In the nose of a delivery robot, a small computer and a camera bracket need a seat above the floor plate. The same part props the plate overhead. Sizes in mm: x from the centreline, y forward of the drive axle, z above the ground.

- Floor plate: top at z 37, with 6.6 holes at x -50, 0 and 50, y 138, reached from below.
- Computer: seat at z 104, four 4.5 holes 70 (x) by 68 (y) apart, centred on y 170.
- Camera bracket: seat at z 104, 4.5 holes at x ±60, y 219.
- Two posts with M8 threads in their ends stand at z 104, x ±72, y 134. Each may press down with 600 N.
- Castors swivel about x ±140, y 179. Below z 95 keep 75 away from these axes; above it stay within x ±95.
- Keep between y 105 and y 238.
- Dry, indoors; 3,000 a year.

Everything on top shares one level, z 104, so a single folded C does the job: foot, upright web, top. It is laser-cut from 4 mm S235, bent, then drilled and tapped, and zinc-plated.

The posts stand at y 134, over the foot, which runs from y 113 to 152, so their load doesn't tip the bridge. It acts 19 mm from the web's middle: 1,200 N × 19 mm over a section of 130 x 4 gives 66 MPa, which S235 bears easily.

The top is 164 wide to surround the post holes. A foot of that width would come within 64 mm of the castor axes, so foot and lower web narrow to 130.

Computer and camera bracket screw into M4 threads in the sheet. The foot gets M6 clinch nuts, because its screws come from below and nobody then has to hold a nut inside.

The part in CadQuery (millimetres):

```python
"""Computer bridge."""

import cadquery as cq

CLEAR = {3: 3.4, 4: 4.5, 5: 5.5, 6: 6.6, 8: 9}  # clearance holes, ISO 273 medium
CLINCH_HOLE = {4: 5.4, 6: 8.7}
FLOOR_Z, FLOOR_T = 33, 4
FLOOR_TOP = FLOOR_Z + FLOOR_T
SHORT_POSTS = [(-72, 134), (72, 134)]
BRIDGE_Z, BRIDGE_T, BRIDGE_WEB_Y, BRIDGE_END_Y = 100, 4, 115, 230
FRONT_BRIDGE = (82, 65)  # half width of the top and of the foot
BRIDGE_SCREWS = [(x, 138) for x in (-50, 0, 50)]
COMPUTER_Y = 170
COMPUTER_HOLES = (70, 68)
SENSOR_SCREWS = [(-60, 219), (60, 219)]
BEND_R = 5  # inside radius of the folds

half, foot_half = FRONT_BRIDGE
web_front, web_back = BRIDGE_WEB_Y - BRIDGE_T / 2, BRIDGE_WEB_Y + BRIDGE_T / 2

# centres of the two bends
bend_y = web_back + BEND_R
low_bend_z = FLOOR_TOP + BRIDGE_T + BEND_R
high_bend_z = BRIDGE_Z - BEND_R

# A strip of sheet bent along x
bent = (
    cq.Workplane("YZ")
    .moveTo(152, FLOOR_TOP)
    .lineTo(bend_y, FLOOR_TOP)
    .tangentArcPoint((web_front, low_bend_z), relative=False)
    .lineTo(web_front, high_bend_z)
    .tangentArcPoint((bend_y, BRIDGE_Z + BRIDGE_T), relative=False)
    .lineTo(BRIDGE_END_Y, BRIDGE_Z + BRIDGE_T)
    .lineTo(BRIDGE_END_Y, BRIDGE_Z)
    .lineTo(bend_y, BRIDGE_Z)
    .tangentArcPoint((web_back, high_bend_z), relative=False)
    .lineTo(web_back, low_bend_z)
    .tangentArcPoint((bend_y, FLOOR_TOP + BRIDGE_T), relative=False)
    .lineTo(152, FLOOR_TOP + BRIDGE_T)
    .close()
    .extrude(half, both=True)
)

# the foot is only as wide as the castors let it be
castor_room = (
    cq.Workplane("XZ", origin=(0, 160, 0))
    .pushPoints([(s * (foot_half + 100), FLOOR_TOP) for s in (-1, 1)])
    .rect(200, 34)
    .extrude(60)
    .edges("|Y")
    .fillet(5)
)
bent = bent.cut(castor_room)
bent = bent.edges("|Z and >Y").fillet(12)

top_holes = (
    cq.Workplane("XY", origin=(0, 0, BRIDGE_Z))
    .pushPoints(SHORT_POSTS)
    .circle(CLEAR[8] / 2)
    .pushPoints(SENSOR_SCREWS)
    .circle(4 / 2)
    .center(0, COMPUTER_Y)
    .rarray(*COMPUTER_HOLES, 2, 2)
    .circle(4 / 2)
    .extrude(BRIDGE_T)
)
foot_holes = (
    cq.Workplane("XY", origin=(0, 0, FLOOR_TOP))
    .pushPoints(BRIDGE_SCREWS)
    .circle(CLINCH_HOLE[6] / 2)
    .extrude(BRIDGE_T)
)

result = bent.cut(top_holes).cut(foot_holes)
```
